Rear half of a contactor; carries magnet and coil on the rail. Datum: magnet axis (x across, z up); depths forward from the rail seat, mm.

- Rail: EN 60715, 35 x 7.5, lips 1 thick, centred.
- Plate screws: M4, upper right and lower left, 35 across, 55–60 high.
- Core: 45 high, 14 wide, back at 3.5, on two 5 mm rubber discs at z ±9.5, squeezed to 2.
- Coil: 31.2 x 30 over its flanges; its bobbin's arms, 40 wide, z -13 to 33.1, rest at 28.5.
- Contact housing: meets at 31.5; its skirt, 41.8 inside, reaches back to 24.5; it has side walls only, open from z -18.4 to 19 for the base's collar. Two 2.9 x 13 tapping screws at (5.25, 29.5) and (-5.25, -29.5).
- Coil clamp screws at (±16.4, 29.5); tips at 26.4.
- Rail latch below: 14.2 wide, travel 2.5, spring 3.2 x 7.
- Load: 60 N downward wire pull at 56.
- Neighbours every 45 mm; indoors, 40 °C.
- 300,000 a year.

The wire pull tips the unit forward on its rail: 60 x 56 / 35 = 96 N on the upper lip. A fixed hook 18 mm wide takes it. Loaded at its tip, the hook bends the 1.5 mm wall above it at 96 x 2.55 / (18 x 1.5² / 6) = 36 MPa, low for PA6-GF30. The V0 grade suits a part around a coil.

At this volume it is injection moulded, with slides from above and below and 0.5° of draft. The hook's undercut is freed by a window in the floor in front of it, so it needs no slide of its own.

The recess is 35.5 mm, with a lead-in on the lower pads for swinging onto the rail. One plate screw gets a hole, the other a slot, which covers 54 to 60.5 mm. A stepped well holds the core, with 0.8 mm high cups for the rubber discs. The feet and the top are cored from the rear to keep thick lumps out.

The part in FreeCAD (millimetres):

```python
"""Base. The magnet axis is at x = z = 0, z up; y runs backward, with the rail seat at y = 66, so a depth in the brief is 66 - y."""

import math

import FreeCAD as App
import Part
from FreeCAD import Vector

DRAFT = 0.5
WALL = 1.5
PLAY = 0.2
EDGE = 0.4
SIDES = (1, -1)
HALF, TOP, AXIS = 22.5, 37, 32.5  # half width; top above the axis; axis above the floor
SEAM, COLLAR, RAIL_FLOOR, BACK = 34.5, 41.5, 66, 71
PITCH = 10.5
LANES = [PITCH * (k - 1.5) for k in range(4)]
UPPER_Z = 29.5
COIL_X = 16.4
TIES = [(s * LANES[2], s * UPPER_Z) for s in SIDES]  # the housing screws
PAD = 3.6
STACK = 14
E_HALF = 22.5
YOKE = 6
CORE_BACK = 62.5
CUSHION_D = 5
CUSHION_Z = 9.5
CUP_H = 0.8
WELL_FLOOR = RAIL_FLOOR - WALL
SPOOL_Y = 36
SPOOL_BACK = CORE_BACK - YOKE
SEAT = SPOOL_Y + WALL
ARM_IN, ARM_OUT, ARM_TOP, POST_Z = 10.8, 20, UPPER_Z + PAD, 11.5
LATCH_SPRING = (0.4, 3.2, 7, 9.5, 7)
INSIDE = 20.9
DECK = 25.4
EAR_R = 3
TIE_PILOT = 2.4
TIE_L = 13
HOOD_X = 12.5
RAIL_HALF, RAIL_SLOT, RAIL_REACH, RAIL_HOOK = 17.75, (1.15, 1.9), 1.8, 9  # the slot at the hook's root and tip
RAIL_EASE = (3.5, 1)  # lead-in on the lower pads, for swinging onto the rail
BOLT_X, BOLT_D, BOLT_Z, BOLT_SLOT, BOLT_LOW = 17.5, 4.6, 25.2, 6.5, -28.8
FOOT_IN, FOOT_OUT, FOOT_Y, FOOT_LEAN = 10.7, 22, 64, {1: 0.8, -1: 4.5}
RIB_X, RIB_TOP, RIB_UNDER, RIB_LOW, COLLAR_TOP, NOTCH_LOW, NOTCH_Y = 22.2, 18.3, 14.7, -17.1, 15.8, -12.2, 35.8
BASE_SIDE = [(RIB_X, RIB_TOP, 1), (RIB_X, RIB_UNDER, 0.8), (17.9, RIB_UNDER), (17.9, 10, 0.5), (21.6, 10, 0.6), (21.6, -9.4, 0.6),
             (17.9, -9.4, 0.5), (17.9, -14), (RIB_X, -14, 0.6), (RIB_X, RIB_LOW, 0.6)]
BOX_LOW, BOX_BACK, TOE_X, TOE_R = -25.5, 70.3, 14, 0.6
TOES = {s: [(FOOT_Y + 0.2 - lean, RIB_LOW + 0.5), (FOOT_Y + 0.2, low, TOE_R), (RAIL_FLOOR, low, TOE_R), (RAIL_FLOOR, RIB_LOW + 0.5)]
        for s, lean, low in ((1, 1, -30), (-1, 0.2, -AXIS))}  # the left one is the seat of a screw
HORN_X, HORN_Z, HORN_NOTCH = 20.6, ARM_TOP + PLAY, 6.4
HORN = [(SEAT, RIB_TOP - 1), (SEAT, HORN_Z), (35.2, HORN_Z), (SEAT, TOP), (38.8, TOP), (COLLAR - PLAY, HORN_Z), (COLLAR, RIB_TOP - 1)]
VENT_X, VENT_L, VENTS = 2.7, 4.5, [(52, WALL), (62.5, 0)]  # front edge, width of the ledge inside
WELL = [(10.8, 24.4), (10.8, 15.6), (16.3, 15.6), (16.3, 7.9), (19.9, 7.9)]
LATCH_X = 5
LEG_X = 7.1
LEG_Y = 68.2
GUIDE_Z = -28
LATCH_SEAT = -19.5
LATCH_Y = 67.75
LUG_Z = LATCH_SEAT - LATCH_SPRING[4]
TURNS = {"X": (Vector(1, 1, 1), 120), "Y": (Vector(1, 0, 0), 90), "Z": (Vector(0, 0, 1), 0)}  # from the XY plane to across the axis


def rect(u0, u1, v0, v1, r=0):
    return [(u0, v0, r), (u1, v0, r), (u1, v1, r), (u0, v1, r)]


def centred(u, v, wide, high, r=0):
    return rect(u - wide / 2, u + wide / 2, v - high / 2, v + high / 2, r)


def placed(outline, su=1, sv=1, du=0):
    """An outline flipped by su and sv, and shifted by du."""
    return [(du + su * u, sv * v, *r) for u, v, *r in outline]


def mirrored(half):
    return half + placed(half, -1)[::-1]


def quartered(quarter):
    return mirrored(quarter + placed(quarter, 1, -1)[::-1])


def arch(x, foot, centre, r):
    """A round-topped outline that stands on z = foot, with draft on its flanks."""
    return placed(mirrored([(r + 0.1, foot), (r, centre + (r if centre > foot else -r), r - 0.1)]), du=x)


def corners(outline, z, inset=0):
    """Start, middle, end, centre and turn of each corner of a counterclockwise outline, moved in by inset."""
    points = [Vector(p[0], p[1], z) for p in outline]
    found = []
    for k, p in enumerate(points):
        way = (p - points[k - 1]).normalize()
        after = (points[(k + 1) % len(points)] - p).normalize()
        left = Vector(-way.y, way.x, 0)
        turn = math.atan2(way.cross(after).z, way.dot(after))
        slope = math.tan(turn / 2)
        r = outline[k][2] if len(outline[k]) > 2 else 0
        if r:
            r = math.copysign(r, turn) - inset  # negative in an inner corner
        tip = p + left * inset - way * (inset * slope)
        start = tip - way * (r * slope)
        end = tip + after * (r * slope)
        centre = start + left * r
        middle = centre + (tip - centre) * math.cos(turn / 2)
        found.append((start, middle, end, centre, turn))
    return found


def profile(found):
    edges = []
    for (start, middle, end, _, _), following in zip(found, found[1:] + found[:1]):
        if start != end:
            edges.append(Part.Arc(start, middle, end).toShape())
        edges.append(Part.makeLine(end, following[0]))
    return Part.Face(Part.Wire(edges))


def prism(axis, outline, start, end, taper=0):
    """Draws an outline at start and extrudes it along the axis to end, narrowing by taper."""
    if sum(a[0] * b[1] - a[1] * b[0] for a, b in zip(outline, outline[1:] + outline[:1])) < 0:
        outline = outline[::-1]
    if axis == "Y":
        start, end = -start, -end  # the turned sketch faces -y
    near = corners(outline, start)
    if taper:
        far = corners(outline, end, abs(end - start) * math.tan(math.radians(taper)))
        faces = [profile(near), profile(far)]
        for k, (a, _, b, centre, turn) in enumerate(near):
            c = far[k][0]
            before, beyond = near[k - 1][2], far[k - 1][2]
            faces.append(Part.Face(Part.makePolygon([before, a, c, beyond, before])))
            if a != b:
                faces.append(Part.makeLine(a, c).revolve(centre, Vector(0, 0, turn), math.degrees(abs(turn))))
        solid = Part.Solid(Part.Shell(faces))
    else:
        solid = profile(near).extrude(Vector(0, 0, end - start))
    return solid.rotated(Vector(0, 0, 0), *TURNS[axis])


def rod(centre, d, start, end, taper=0):
    """A round bar along y."""
    length = abs(end - start)
    base, way = Vector(centre[0], start, centre[1]), Vector(0, end - start, 0)
    if taper:
        return Part.makeCone(d / 2, d / 2 - length * math.tan(math.radians(taper)), length, base, way)
    return Part.makeCylinder(d / 2, length, base, way)


def base_body():
    body = prism("Y", mirrored(BASE_SIDE), COLLAR, RAIL_FLOOR, DRAFT)
    body = body.fuse([
        prism("Y", rect(-HALF, HALF, RIB_LOW, COLLAR_TOP), COLLAR, SEAM, DRAFT),
        prism("Y", rect(-RIB_X, RIB_X, RIB_UNDER - 1, RIB_TOP, 1), COLLAR, NOTCH_Y, DRAFT),
        prism("Y", mirrored([(ARM_OUT - 1, RAIL_HALF), (HOOD_X + PLAY, RIB_TOP + 0.7, 2.5), (HOOD_X, TOP, 0.8)]), SEAT, BOX_BACK),
        prism("Y", mirrored([(HOOD_X, RIB_LOW + 1), (HOOD_X - PLAY, BOX_LOW, 1)]), SEAM, RAIL_FLOOR),
        prism("Y", rect(PLAY - INSIDE, INSIDE - PLAY, BOX_LOW, RIB_LOW + 1), SEAM, SEAT),  # closes the housing's chamber
    ]).removeSplitter()
    body = body.cut([
        prism("Y", rect(-HALF, HALF, RIB_UNDER, TOP), SEAM, NOTCH_Y),
        prism("Y", rect(-ARM_OUT - PLAY, ARM_OUT + PLAY, -POST_Z - WALL - PLAY, TOP), SEAM, SEAT),  # seat of the bobbin
    ])
    body = body.fuse(prism("Y", rect(PLAY - ARM_IN, ARM_IN - PLAY, WELL[0][1], DECK), SEAM, SEAT)).removeSplitter()
    for s in SIDES:
        body = body.cut(prism("Y", rect(s * (ARM_OUT + PLAY), s * HALF, RIB_LOW, NOTCH_LOW), SEAM, NOTCH_Y))
        # wall behind a coil terminal, notched for a screwdriver
        horn = prism("X", HORN, s * (HOOD_X - 0.5), s * HORN_X)
        horn = horn.common(prism("Z", rect(-HORN_X, HORN_X, 0, BACK), RIB_TOP - 1, TOP, DRAFT))
        horn = horn.cut([
            prism("Y", rect(0, s * (HOOD_X + PLAY), HORN_Z, TOP), SEAM, SEAT),
            rod((s * (COIL_X + PLAY), TOP + 0.1), HORN_NOTCH, SEAM, COLLAR),
        ])
        body = body.fuse(horn).removeSplitter()
        room = rect(s * (COIL_X - 2.6), s * (COIL_X + 2.6), RIB_TOP + WALL, HORN_Z - 1, WALL)
        body = body.cut(prism("Y", room, SEAT, COLLAR - 1.2))  # room for the screw
    return body


def base_feet(body):
    for s in SIDES:
        foot = prism("Y", placed([(FOOT_IN, RAIL_HALF), (FOOT_OUT, RAIL_HALF), (FOOT_OUT, TOP, 2), (FOOT_IN, TOP)], s), FOOT_Y, BACK, DRAFT)
        foot = foot.cut(prism("X", [(FOOT_Y, RAIL_HALF), (FOOT_Y + FOOT_LEAN[s], TOP), (FOOT_Y, TOP)], -HALF, HALF))
        front = min(foot.Faces, key=lambda f: f.CenterOfMass.y)
        foot = foot.makeFillet(0.7, [e for e in front.Edges if abs(e.CenterOfMass.x) > HOOD_X and e.CenterOfMass.z > BOLT_Z])
        out, guide = FOOT_OUT - 0.1, LEG_X + PLAY + WALL
        heel = [(out, BOX_LOW)] if s > 0 else [(out, TOE_R - AXIS), (TOE_X, TOE_R - AXIS), (TOE_X, BOX_LOW)]
        pad = [(LATCH_X + PLAY, -RAIL_HALF), (out, -RAIL_HALF), *heel, (guide, BOX_LOW), (guide, GUIDE_Z), (LATCH_X + PLAY, GUIDE_Z)]
        body = body.fuse([
            foot,
            prism("X", TOES[s], s * TOE_X, s * out),
            prism("Y", rect(0, s * TOE_X, BOX_LOW, RIB_LOW + 1), WELL_FLOOR, RAIL_FLOOR),
            prism("Y", rect(0, s * guide, GUIDE_Z, BOX_LOW), WELL_FLOOR, RAIL_FLOOR),
            prism("Y", placed(pad, s), RAIL_FLOOR, BACK, DRAFT),
        ]).removeSplitter()
        body = body.cut([
            prism("Y", rect(s * guide, s * (out - WALL), BOX_LOW + WALL, -RAIL_HALF - WALL - EDGE), BACK, RAIL_FLOOR + PLAY, DRAFT),
            prism("Z", rect(0, s * (LEG_X + PLAY), RAIL_FLOOR, LEG_Y + PLAY), GUIDE_Z, -RAIL_HALF),  # groove for the latch
        ])
    return body.cut([
        prism("X", [(BACK - RAIL_EASE[0], -RAIL_HALF), (BACK, -RAIL_HALF), (BACK, -RAIL_HALF - RAIL_EASE[1])], -HALF, HALF),
        prism("Y", centred(BOLT_X, BOLT_Z + BOLT_SLOT / 2, BOLT_D + 0.1, BOLT_D + BOLT_SLOT, BOLT_D / 2), BACK, FOOT_Y - 1, DRAFT),
        rod((-BOLT_X, BOLT_LOW), BOLT_D, BACK, FOOT_Y - 1, DRAFT),
    ])


def base_hollows(body):
    """The well for the magnet, and the coring from the rear"""
    for hollow in (
        prism("Y", quartered(WELL), SEAM, WELL_FLOOR, DRAFT),
        prism("Y", rect(WALL - HOOD_X, HOOD_X - WALL, DECK, TOP - WALL), BACK, SEAT + WALL, DRAFT),
        prism("Y", rect(WALL - FOOT_OUT, FOOT_OUT - WALL, RAIL_HALF + WALL, BOLT_Z - BOLT_D / 2 - WALL), BACK, RAIL_FLOOR + WALL, DRAFT),
        prism("Y", rect(WALL - HOOD_X, BOLT_X - BOLT_D / 2 - WALL, RAIL_HALF + WALL, TOP - WALL), BACK, RAIL_FLOOR + PLAY, DRAFT),
        prism("Y", rect(WALL - FOOT_OUT, 0, RAIL_HALF + WALL, UPPER_Z), BACK, LEG_Y, DRAFT),
    ):
        body = body.cut(hollow)
    body = body.removeSplitter()
    for s, (x, z) in zip(SIDES, TIES):
        added = [prism("Y", arch(x, s * (DECK - 1), z, EAR_R), SEAM, SEAM + TIE_L, DRAFT * (s > 0))]
        for t in SIDES:
            rib = placed(rect(STACK / 2 + PLAY, WELL[3][0] + PLAY, WELL[3][1], WELL[3][1] + WALL), s, t)
            added.append(prism("Y", rib, WELL_FLOOR, SPOOL_BACK + PLAY, DRAFT))
        added.append(prism("Y", rect(-WALL / 2, WALL / 2, s * (E_HALF + PLAY), s * (DECK - 1)), WELL_FLOOR, SPOOL_BACK + PLAY, DRAFT))
        added.append(rod((0, s * CUSHION_Z), CUSHION_D + 2.6, WELL_FLOOR, WELL_FLOOR - CUP_H))
        body = body.fuse(added).removeSplitter()
        body = body.cut([
            rod((x, z), TIE_PILOT + 0.1, SEAM, SEAM + TIE_L - WALL, DRAFT),
            rod((0, s * CUSHION_Z), CUSHION_D + 0.6, WELL_FLOOR, WELL_FLOOR - CUP_H),
        ])
    return body


(root, tip), reach = (RAIL_FLOOR + slot for slot in RAIL_SLOT), RAIL_HALF - RAIL_REACH
part = base_hollows(base_feet(base_body()))
part = part.fuse(prism("Y", rect(-VENT_X - WALL, VENT_X + WALL, TOP - 2 * WALL, TOP - 1), SEAT, VENTS[0][0] + VENT_L + WALL, DRAFT)).removeSplitter()
for y, ledge in VENTS:
    part = part.cut(prism("Z", rect(-VENT_X, VENT_X, y, y + VENT_L), TOP, TOP - WALL - EDGE))
    part = part.cut(prism("Z", rect(-VENT_X, VENT_X, y, y + VENT_L - ledge), TOP, TOP - 2 * WALL))
# fixed hook for the rail over a window that frees it from the mould; seat of the latch spring
hook = prism("X", [(root, RAIL_HALF), (tip, reach), (tip + 0.6, reach), (BOX_BACK, RAIL_HALF)], -RAIL_HOOK, RAIL_HOOK)
window = prism("Y", rect(-RAIL_HOOK, RAIL_HOOK, reach, RAIL_HALF), WELL_FLOOR, RAIL_FLOOR)
lug = prism("Y", centred(0, (GUIDE_Z + LUG_Z) / 2, LATCH_SPRING[1] + 2 * PLAY, LUG_Z - GUIDE_Z), RAIL_FLOOR, LATCH_Y + LATCH_SPRING[1] / 2)
part = part.cut(window).fuse([hook, lug]).removeSplitter()

result = part
Part.show(result)
```
